A robotic mower goes home when water bridges two metal pins on its top cover. Design the piece that holds the pins.

- Cover: 2.5 mm thick, sloping 8 degrees. Its opening is 7.6 x 19.1 mm with rounded ends, and the piece goes in from inside.
- Pins: stainless, 2.5 mm diameter and 10 mm long, 7 mm between centres along the opening. Their tops stand 1 mm above the cover's outside; leads join them below.
- The pins must be insulated from each other, and no puddle may stay between them.
- Water must not pass round the piece or the pins.
- A thumb may press on it with 20 N.
- Sun, rain and clippings. 10,000 a year.

The pins need an insulator that stands weather, so this is a small ASA plug, moulded in a straight pull. It fills the opening with 0.05 mm of play all round and ends 0.3 mm above the cover. On the 8 degree slope, water then runs off it.

A flange 1.3 mm thick reaches 2 mm past the plug on every side and stops it under the cover. The plug is glued in, which also seals it. A 20 N thumb pulls on about 100 mm² of glued flange, or 0.2 MPa, which is little for an adhesive.

The two holes are 2.65 mm for the 2.5 mm pins, which leaves a film of glue to hold and seal them. The pins stand 4.5 mm apart, and a drop has to span that before the mower turns for home.

The part in CadQuery (millimetres):

```python
"""Rain sensor."""

import cadquery as cq

DRAFT = 1  # degrees, on walls
RIB_DRAFT = 0.6  # degrees, on the plug's sides; the pins' holes are straight
SKIN = 2.5  # wall of covers
COVER_TOP = 29
RAIN_U, RAIN_SIZE, RAIN_PITCH = -46, (7.5, 19), 7


def outline(grow=0):
    """The sensor's oblong outline, moved outward."""
    width, length = RAIN_SIZE
    return (
        cq.Sketch()
        .rect(width + 2 * grow, length + 2 * grow)
        .vertices()
        .fillet(width / 2 - 0.2 + grow)
    )


inside = COVER_TOP - SKIN

plug = (
    cq.Workplane("XY", origin=(RAIN_U, 0, inside - 0.5))
    .placeSketch(outline())
    .extrude(COVER_TOP + 0.3 - (inside - 0.5), taper=RIB_DRAFT)
)

# the flange stands on the cover's inner face and narrows downward
flange = (
    cq.Workplane("XY", origin=(RAIN_U, 0, inside))
    .placeSketch(outline(2))
    .extrude(1.3, taper=DRAFT)
    .rotate((0, 0, inside), (1, 0, inside), 180)
)

bores = (
    cq.Workplane("XY", origin=(RAIN_U, 0, 20))
    .pushPoints([(0, side * RAIN_PITCH / 2) for side in (1, -1)])
    .circle(2.65 / 2)
    .extrude(15)
)

holder = plug.union(flange).cut(bores)

result = holder
```
